A robot's balancing cylinder pulls on its shoulder through this rod, always in tension, with 44 kN at rest and 70 kN after a quick move. The rod slides up to 380 mm through a 40 mm bush, seal and wiper, out into air full of wood dust. At its inner end a piston with an M24 thread seats against it, and at its outer end an eye with the same thread; their seats lie 545 mm apart, and each thread takes 34 mm. With the rod fully in, its last 99 mm stay outside the wiper. Neither joint may open under load. Yearly need: 300.

Since the rod is never pushed, buckling plays no part: its threaded ends decide. At 40 mm the body carries 70 kN at only 56 MPa.

Each M24 stud has a relief 19.6 mm across, where 70 kN makes 232 MPa. Drawing the joints up to 430 N m gives about 90 kN (430 / (0.2 x 0.024)), more than the load, so the shoulders stay closed. That puts 297 MPa into the relief, which is why I use quenched and tempered 42CrMo4. The relief's corners are rounded to 2 mm.

The rod is turned with both studs, then ground and hard-chromed 20 µm against dust and wear.

Two spanner flats, 36 mm apart and 24 mm long, take the tightening torque. With their sloping ends they lie 4 to 36 mm from the outer shoulder, so at work they never enter the wiper. At assembly, though, the rod goes out through seal and wiper with its piston on. The lips spring into the flats, and square ends, 2 mm deep, could cut them. So the ends rise 1 in 2, which leaves no edge sharper than 143 degrees, and the edges are polished round before the rod is chromed.

CAD program (CadQuery, mm):

```python
"""Piston rod."""

import cadquery as cq

STUD = 24
STUD_L = 34
ROD_D = 40
ROD_L = 545
ROD_FLATS = (36, 24)
ROD_FLATS_Z = ROD_L - 20
FLAT_RUN = 2  # the flats' ends rise 1 mm in so many, to lift the lips of seal and wiper
RELIEF = (19.6, 6, 2)


def stud(z, way, length=STUD_L):
    """Half section of a threaded stud with its relief, from the tip to the shoulder at z."""
    r = STUD / 2
    return [(0, z + way * length), (r - 2, z + way * length), (r, z + way * (length - 2)), (r, z + way * RELIEF[1]), (RELIEF[0] / 2, z + way * RELIEF[1]), (RELIEF[0] / 2, z)]


ROD = [*stud(0, -1), (ROD_D / 2 - 1, 0), (ROD_D / 2, 3), (ROD_D / 2, ROD_L - 3), (ROD_D / 2 - 1, ROD_L), *stud(ROD_L, 1)[::-1]]
# A flat seen from the side, from its floor to 3 mm above; its edges are polished round before chroming
FLAT_SIDE = [(ROD_FLATS[0] / 2 + rise, end * (ROD_FLATS[1] / 2 + rise * FLAT_RUN)) for rise, end in ((0, -1), (0, 1), (3, 1), (3, -1))]

# The corners in the threads' reliefs, the smallest circles on the rod, are rounded
rod = (
    cq.Workplane("XZ")
    .polyline(ROD)
    .close()
    .revolve(360, (0, 0, 0), (0, 1, 0))
    .edges(cq.selectors.RadiusNthSelector(0))
    .fillet(RELIEF[2])
)

spanner_flat = (
    cq.Workplane("XZ", origin=(0, 0, ROD_FLATS_Z))
    .polyline(FLAT_SIDE)
    .close()
    .extrude(ROD_D / 2, both=True)
)

result = rod.cut(spanner_flat).cut(spanner_flat.mirror("YZ"))
```
